This pinion turns a robot about its vertical axis. Measure everything from the motor's mounting face, along the shaft.

- Motor shaft: 35 mm across, ending at 79 mm, with a 10 mm wide key from 10 to 70 mm and an M8 thread in its end.
- Mating gear: 108 teeth, module 2.5, 20 degree pressure angle, 165 mm from the motor's axis, its face from 133 to 155 mm.
- Room: the casting's passage is 108 mm across as far as 90 mm, then narrows to 76 at 106 mm and 72 at 126 mm, where it opens into the gear's room. That room's wall lies 36 mm from the motor's axis. A reducer's rim lies at 157 mm.

The pinion must go in and out with the motor. Torque is 30 N m continuous and 80 N m at peak, in both directions, at up to 3,000 rpm in grease. 800 a year.

Centres of 165 mm fix the tooth count: 2 × 165 / 2.5 − 108 = 24. The tip is 65 mm across and passes the 72 mm throat.

The mesh lies far beyond the shaft's end, so the pinion is a long sleeve. Its 35 mm bore, with a keyway, grips the shaft from 34 to 71 mm and from 76 to 79 mm. At 80 N m the key's flank carries about 42 MPa. Against a solid wall a slotting tool couldn't run out or shed its chip, so the keyway ends in a turned groove 44 mm across, from 71 to 76 mm. The groove clears the keyway's corners, which lie up to 43.2 mm across when it is cut 0.2 mm over depth, and leaves 4 mm of wall. The 52 mm stem is smaller than the 53.75 mm tooth root, so the hob runs out freely.

An M8 × 70 screw passes through 54 mm of solid stem, and its head is sunk in a 15 mm well. The teeth run from 131 to 156 mm, past both faces of the gear and 1 mm short of the rim.

Peak tooth force is 80 / 0.03 = 2.7 kN. The pinion is turned and hobbed from 16MnCr5, case-hardened and ground. With its radial part the tooth force acts 144 mm from the motor's face and bends the shaft, keyway left aside, to about 97 MPa, so the motor's maker must approve the bearing load.

The part in CadQuery (millimetres):

```python
"""J1 pinion."""

import math
import cadquery as cq

LEAD_IN = 0.5
BACKLASH = 0.04
KEY_H, CHIP_ROOM = 3.3, 8  # depth of a DIN 6885 keyway, and the bore beyond it
RELIEF_D, RELIEF_W = 44, 5  # turned groove at the keyway's end, in which the slotting tool runs out
J1_MODULE = 2.5
J1_PINION_TEETH = 24
J1_MOTOR_Z = 446
CENTRE_GEAR_Z = 291
CENTRE_GEAR_W = 22
MOTOR_SHAFT, MOTOR_SHAFT_L, MOTOR_KEY = 35, 79, 10


def polar(r, angle):
    return r * math.cos(math.radians(angle)), r * math.sin(math.radians(angle))


def tooth_half_angle(module, teeth, r, backlash):
    def involute(a):
        return math.tan(a) - a

    pressure = math.radians(20)
    base = module * teeth / 2 * math.cos(pressure)
    return math.degrees((math.pi / 2 - backlash / module) / teeth + involute(pressure) - involute(math.acos(min(1, base / r))))


def flank(module, teeth, backlash, heights):
    """(radius, half angle) of a tooth at heights above the pitch circle, in modules."""
    return [(r, tooth_half_angle(module, teeth, r, backlash)) for r in (module * (teeth / 2 + h) for h in heights)]


def tooth_gaps(module, teeth, start, end):
    """The gaps of an involute gear; a tooth lies on +x."""
    root, middle, tip = flank(module, teeth, BACKLASH * module, (-1.25, -0.1, 1.05))
    gaps = cq.Workplane("XY", origin=(0, 0, start)).circle(tip[0] + 0.4).moveTo(*polar(root[0], -root[1]))
    for k in range(teeth):
        angle = 360 * k / teeth
        if k:
            gaps = gaps.lineTo(*polar(root[0], angle - root[1]))
        gaps = (
            gaps.threePointArc(polar(middle[0], angle - middle[1]), polar(tip[0], angle - tip[1]))
            .lineTo(*polar(tip[0], angle + tip[1]))
            .threePointArc(polar(middle[0], angle + middle[1]), polar(root[0], angle + root[1]))
        )
    return gaps.close().extrude(end - start)


J1_TEETH_Z = (J1_MOTOR_Z - CENTRE_GEAR_Z - CENTRE_GEAR_W - 2, J1_MOTOR_Z - CENTRE_GEAR_Z + 1)
bottom, (shoulder, top) = 34, J1_TEETH_Z
hub_r, tip_r, bore_r = 52 / 2, J1_MODULE * (J1_PINION_TEETH + 2) / 2, MOTOR_SHAFT / 2

section = [
    (bore_r + LEAD_IN, bottom),
    (hub_r - LEAD_IN, bottom),
    (hub_r, bottom + LEAD_IN),
    (hub_r, shoulder),
    (tip_r - LEAD_IN, shoulder),
    (tip_r, shoulder + LEAD_IN),
    (tip_r, top - LEAD_IN),
    (tip_r - LEAD_IN, top),
    (15 / 2, top),
    (15 / 2, 133),
    (9 / 2, 133),
    (9 / 2, MOTOR_SHAFT_L),
    (bore_r, MOTOR_SHAFT_L),
    (bore_r, bottom + LEAD_IN),
]
piece = cq.Workplane("XZ").polyline(section).close().revolve(360, (0, 0, 0), (0, 1, 0))
piece = piece.cut(tooth_gaps(J1_MODULE, J1_PINION_TEETH, *J1_TEETH_Z))

# DIN 6885 keyway
key_end = MOTOR_SHAFT_L - CHIP_ROOM
keyway = cq.Workplane("XY").box(bore_r + KEY_H, MOTOR_KEY, key_end, centered=(False, True, False))
relief = cq.Workplane("XY", origin=(0, 0, key_end)).circle(RELIEF_D / 2).extrude(RELIEF_W)

result = piece.cut(keyway).cut(relief)
```
